Please design the shaft that takes belt power into a hobbing machine's gear case. Distances run outward from the inner face of the outboard bearing.

- Bearings 6207 (35 × 72 × 17): at 0 to 17 and −467 to −450.
- 35 mm lip seal: 28 to 35.
- Pulley: 30 mm bore, 8 × 7 key, 43 to 95. A loose 30 mm bore spacer fills 95 to 117.
- Change gear: 117 to 145, ISO 14 bore 6 × 26 × 30, centred by its flanks. A 4 mm washer and a 12 mm high M24 × 1.5 nut follow, and must clamp gear, spacer and pulley together.
- Oil pump tang at the inner end: 6 mm thick, from −641 to −629.

Torque is 132 N m at 543 rpm. The belt pulls about 2 kN at 67; the smallest gear pushes 2.4 kN at 131. There is oil mist in the case and oil on the change gear; the belt between them runs dry, kept so by a seal that runs on the spacer at 104 to 111. We need 30 a year.

Pulley and gear both hang outside the bearings, so bending there settles the shaft. At the outboard bearing's middle it is 2.4 × 122.5 + 2.0 × 58.5 = 411 N m, or 98 MPa in the 35 mm journal; the 30 mm pulley seat sees as much at its shoulder. C45 carries that. It is turned, milled and ground on its seats.

Between the bearings it grows to 40 mm, which gives both inner rings a shoulder. The 35 mm journal continues under the seal to the pulley's shoulder at 43.

One nut has to clamp three pieces. The spline's own shoulder therefore stands at 116, 1 mm behind the gear, so the force passes through spacer and pulley. Oil from the gear would creep through the splines and under the loose spacer to the pulley's keyway, so the spacer's bore is fitted in soft sealing compound. Its end faces stay clean for the clamping, and the compound is renewed whenever the spacer comes off. A 4 mm groove of 24.6 mm diameter lets the spline cutter run out; torsion there is 45 MPa.

The inner end is 25 mm in diameter, with a slot 6.6 mm wide and 14 mm deep for the pump's tang. A close fit would bind there. The 411 N m bow the shaft, which tilts at the inner bearing by 411 000 × 467 / (6 × 206 000 × 125 700) = 0.00124; 176 mm further in, the slot moves 0.22 mm sideways, and a slot of 6.02 mm would leave the tang 0.02 mm of play. At 6.6 mm it has 0.3 mm on each side.

The part in build123d (millimetres):

```python
"""Input shaft, along z with its outboard end up; the brief's distances start at z = 205."""

import math
from build123d import *

DRIVE_Y = -435  # plane of the main, vertical and index shafts and of both large worms
MAIN_Z, INDEX_Z = 635, 400
TABLE_TURN = -15
CROSS_X = -2070
INPUT_X = -2270
CASE_Y = (-690, 230)
FAR_Y = CASE_Y[1]
WALL = 25
FRONT_WALL = -560
INNER_WALL = -270
PULLEY_Y = 248
PULLEY_W = 48
PULLEY_NIP = 1  # the input shaft's shoulder stands back from the speed gear, whose nut thus clamps spacer and pulley
PARTITION = (304, 316)
ARBOR_D = 31.75
INDEX_WHEEL, INDEX_WORM = (8, 100, 70, 800), (1, 70)  # normal module, teeth, face, working diameter; starts, pitch diameter
FEED_WHEEL = (4, 32, 28, 128)
BEVELS = (5, 18, 36)
SPEED_GEARS = (54, 46)
INDEX_MODULE, INDEX_GEARS = 3, (30, 60, 40, 80)  # 20 / N for 80 teeth
GEAR_W = 28
SHAFT_D = 40
JOURNAL_D = 35
STUB_D = 30
STUB_THREAD = 24
STUB_THREAD_L = 15
WHEEL_SEAT = (60.08, FEED_WHEEL[2] / 2)  # a feed worm wheel is shrunk on it
STUB_SPLINE = (6, 26, 30, 6)
KEYS = {28: (8, 7, 4, 3.3), 30: (8, 7, 4, 3.3), 38: (10, 8, 5, 3.3), 40: (12, 8, 5, 3.3), 60: (18, 11, 7, 4.4), 70: (20, 12, 7.5, 4.9),
        ARBOR_D: (6.35, 6.35, 3.5, 3.1), WHEEL_SEAT[0]: (10, 8, 5, 3.3)}  # DIN 6885: wide, high, deep in shaft and in hub
SLIP = 0.02
HUB_SEAT, STUB_SEAT = SHAFT_D - SLIP, STUB_D - SLIP
TANG = (6, 12)
TANG_PLAY = 0.6  # belt and gear bow the shaft, so that its end runs 0.22 off the pump's axis
X, Y, Z = Vector(1, 0, 0), Vector(0, 1, 0), Vector(0, 0, 1)
CUT = Mode.SUBTRACT


def frame(at=(0, 0, 0), way=Z, across=None):
    """A place at a point, with its z along way."""
    way = Vector(way)
    return Plane(origin=at, z_dir=way, x_dir=across or (Y if abs(way.X) > 0.9 else X - way * way.X)).location


def polar(r, degrees):
    return r * math.cos(math.radians(degrees)), r * math.sin(math.radians(degrees))


def span(half, middle=0):
    return middle - half, middle + half


def block(xs, ys, zs, r=0, along=Axis.Z, mode=Mode.ADD):
    """A box between limits; r rounds its edges along one axis, or all of them."""
    xs, ys, zs = sorted(xs), sorted(ys), sorted(zs)
    box = Solid.make_box(xs[1] - xs[0], ys[1] - ys[0], zs[1] - zs[0], Plane((xs[0], ys[0], zs[0])))
    add(box.fillet(r, box.edges().filter_by(along) if along else box.edges()) if r else box, mode=mode)


def barrel(axis, centres, d, ends, mode=Mode.ADD):
    """Round bosses or bores along an axis; a centre is (y, z), (x, z) or (x, y)."""
    a, b = sorted(ends)
    spots = [{"x": (a, u, v), "y": (u, a, v), "z": (u, v, a)}[axis] for u, v in (centres if isinstance(centres, list) else [centres])]
    add([Solid.make_cylinder(d / 2, b - a, Plane(frame(p, {"x": X, "y": Y, "z": Z}[axis]))) for p in spots], mode=mode)


def outline(corners, plane=Plane.XY):
    """A sketch through corners (u, v) or (u, v, radius)."""
    with BuildSketch(plane) as sketch:
        turn = sum(p[0] * q[1] - q[0] * p[1] for p, q in zip(corners, corners[1:] + corners[:1]))
        Polygon(*[c[:2] for c in (corners if turn > 0 else corners[::-1])], align=None)
        for u, v, r in (c for c in corners if len(c) == 3):
            fillet(sketch.vertices().sort_by_distance((u, v, 0))[0], r)
    return sketch.sketch


def turned(profile, place=Location(), mode=Mode.ADD):
    """A profile (radius, z), revolved about the z of a place."""
    add(revolve(outline(profile, Plane.XZ), Axis.Z, mode=Mode.PRIVATE).moved(place), mode=mode)


def stepped(start, steps, bore=0, place=Location(), mode=Mode.ADD, edge=1, lead=0):
    """Diameters (d, up to z) from start on, with a chamfer at both ends and a lead-in at each shoulder."""
    edge, points = edge if mode == Mode.ADD else 0, []
    for k, (d, end) in enumerate(steps):
        begin = steps[k - 1][1] if k else start
        first = edge if k == 0 else lead * (steps[k - 1][0] < d)
        last = edge if k == len(steps) - 1 else lead * (steps[k + 1][0] < d)
        points += [(d / 2 - first, begin), (d / 2, begin + first), (d / 2, end - last), (d / 2 - last, end)]
    turned(list(dict.fromkeys([(bore / 2, start), *points, (bore / 2, steps[-1][1])])), place, mode)


def key_seat(d, z, long, side=1):
    wide, high, deep, _ = KEYS[d]
    with BuildSketch(Plane.YZ.offset(side * (d / 2 - deep))) as seat:
        with Locations((0, z)):
            SlotOverall(long, wide, rotation=90)
    extrude(seat.sketch, side * high, mode=CUT)


def splines(size, ends, play=0, mode=Mode.ADD, edge=0):
    ribs, root, outside, wide = size
    with BuildSketch(Plane.XY.offset(ends[0])) as section:
        with PolarLocations(outside / 2, ribs):
            Rectangle(outside / 2, wide + play)
        Circle(outside / 2 + 4 * play, mode=Mode.INTERSECT)
        Circle((root + play) / 2)
        if edge:
            chamfer(section.edges().filter_by(GeomType.LINE).vertices().sort_by_distance((0, 0, 0))[-2 * ribs:], edge)
    extrude(section.sketch, ends[1] - ends[0], mode=mode)


class Shaft:
    """A line of rotation along x, y or z, with its own z = 0 at origin."""

    def __init__(self, origin, way, spin=0, carrier=Location()):
        self.start, self.sign = sum(a * abs(b) for a, b in zip(origin, way)), sum(way)
        self.place = carrier * frame(origin, way) * Rot(0, 0, spin)
        self.ratio = 1

    def z(self, coordinate):
        return (coordinate - self.start) * self.sign

    def at(self, coordinate, facing=1):
        """The place of a piece on the shaft, with its z toward rising (1) or falling (-1) coordinates."""
        return self.place * Pos(0, 0, self.z(coordinate)) * Rot(0 if facing == self.sign else 180, 0, 0)

    def steps(self, start, steps, bore=0):
        stepped(self.z(start), [(d, self.z(c)) for d, c in steps], bore, lead=0.5)

    def tooth(self, teeth, point, worm):
        """Which tooth stands at a point, and the way that the teeth pass there."""
        plane = Plane(self.place)
        local = plane.to_local_coords(Vector(point))
        return math.atan2(local.Y, local.X) / math.tau * teeth, -plane.z_dir if worm else plane.z_dir.cross(Vector(point) - plane.origin)

    def meshed(self, teeth, mate, mate_teeth, point):
        """Turned so that a gap meets the mate's tooth at the pitch point; under six teeth are a worm's starts."""
        (own, way), (other, mate_way) = self.tooth(teeth, point, teeth < 6), mate.tooth(mate_teeth, point, mate_teeth < 6)
        sense = math.copysign(1, way.dot(mate_way))
        self.place *= Rot(0, 0, ((own - sense * other) % 1 - 0.5) * 360 / teeth)
        self.ratio = sense * mate_teeth / teeth  # its turns for one of the mate
        return self


def between(a, b, share):
    return Vector(a) + (Vector(b) - Vector(a)) * share


STUD_R = INDEX_MODULE * (INDEX_GEARS[2] + INDEX_GEARS[3]) / 2
STUD_ANGLE = math.degrees(math.asin((STUD_R**2 + (MAIN_Z - INDEX_Z) ** 2 - (INDEX_MODULE * (INDEX_GEARS[0] + INDEX_GEARS[1]) / 2) ** 2) / (2 * STUD_R * (MAIN_Z - INDEX_Z))))
STUD_AT = (CROSS_X + polar(STUD_R, STUD_ANGLE)[0], 0, INDEX_Z + polar(STUD_R, STUD_ANGLE)[1])
SPEED_GEARS_Y = PARTITION[1] + 6
TABLE = Shaft((0, 0, 0), Z, TABLE_TURN)
INDEX = Shaft((0, DRIVE_Y, INDEX_Z), X).meshed(INDEX_WORM[0], TABLE, INDEX_WHEEL[1], (0, DRIVE_Y + INDEX_WORM[1] / 2, INDEX_Z))
DRIVEN = Shaft((CROSS_X, 0, INDEX_Z), Y).meshed(BEVELS[1], INDEX, BEVELS[2], (CROSS_X + BEVELS[0] * BEVELS[1] / 2, DRIVE_Y + BEVELS[0] * BEVELS[2] / 2, INDEX_Z))
STUD = Shaft(STUD_AT, Y).meshed(INDEX_GEARS[2], DRIVEN, INDEX_GEARS[3], between(STUD_AT, (CROSS_X, 0, INDEX_Z), 0.5))
CROSS = Shaft((CROSS_X, 0, MAIN_Z), Y).meshed(INDEX_GEARS[0], STUD, INDEX_GEARS[1], between(STUD_AT, (CROSS_X, 0, MAIN_Z), 0.5))
INPUT = Shaft((INPUT_X, 0, MAIN_Z), Y).meshed(SPEED_GEARS[0], CROSS, SPEED_GEARS[1], ((INPUT_X + CROSS_X) / 2, 0, MAIN_Z))
OIL_PUMP_L = 110
PUMP_TAIL = FRONT_WALL + OIL_PUMP_L + 15  # the input shaft's end


def spline_stub(shoulder, s, set_back=0):
    """Cuts a change gear's seat down to its ribs, which centre the gear by their flanks; the cutter runs out in a groove at the shoulder."""
    ends, (ribs, root, *rest) = sorted((shoulder - s * set_back, shoulder + s * GEAR_W)), STUB_SPLINE
    with BuildPart(mode=Mode.PRIVATE) as waste:
        barrel("z", (0, 0), STUB_D + 2, ends)
        splines((ribs, root - 1.2, *rest), sorted((shoulder + s * 3, shoulder + s * GEAR_W)), mode=CUT)
        barrel("z", (0, 0), root - 1.4, ends, CUT)
    add(waste.part, mode=CUT)


def stub_after(face):
    return [(STUB_SEAT, face + GEAR_W - 1), (STUB_THREAD - 2.3, face + GEAR_W + 3), (STUB_THREAD, face + GEAR_W + 3 + STUB_THREAD_L)]


with BuildPart() as shaft:
    INPUT.steps(PUMP_TAIL, [(25, INNER_WALL + 6), (JOURNAL_D, INNER_WALL + WALL), (HUB_SEAT, FAR_Y - WALL), (JOURNAL_D, PULLEY_Y), *stub_after(SPEED_GEARS_Y)])
    block(span(15), span((TANG[0] + TANG_PLAY) / 2), (PUMP_TAIL - 9, PUMP_TAIL + TANG[1] + 2), 2.6, Axis.X, CUT)  # drives the oil pump
    key_seat(STUB_D, PULLEY_Y + PULLEY_W / 2, 40)
    spline_stub(SPEED_GEARS_Y, 1, PULLEY_NIP)  # the spacer behind it is fitted in soft sealing compound, against the gear's oil

result = shaft.part
```
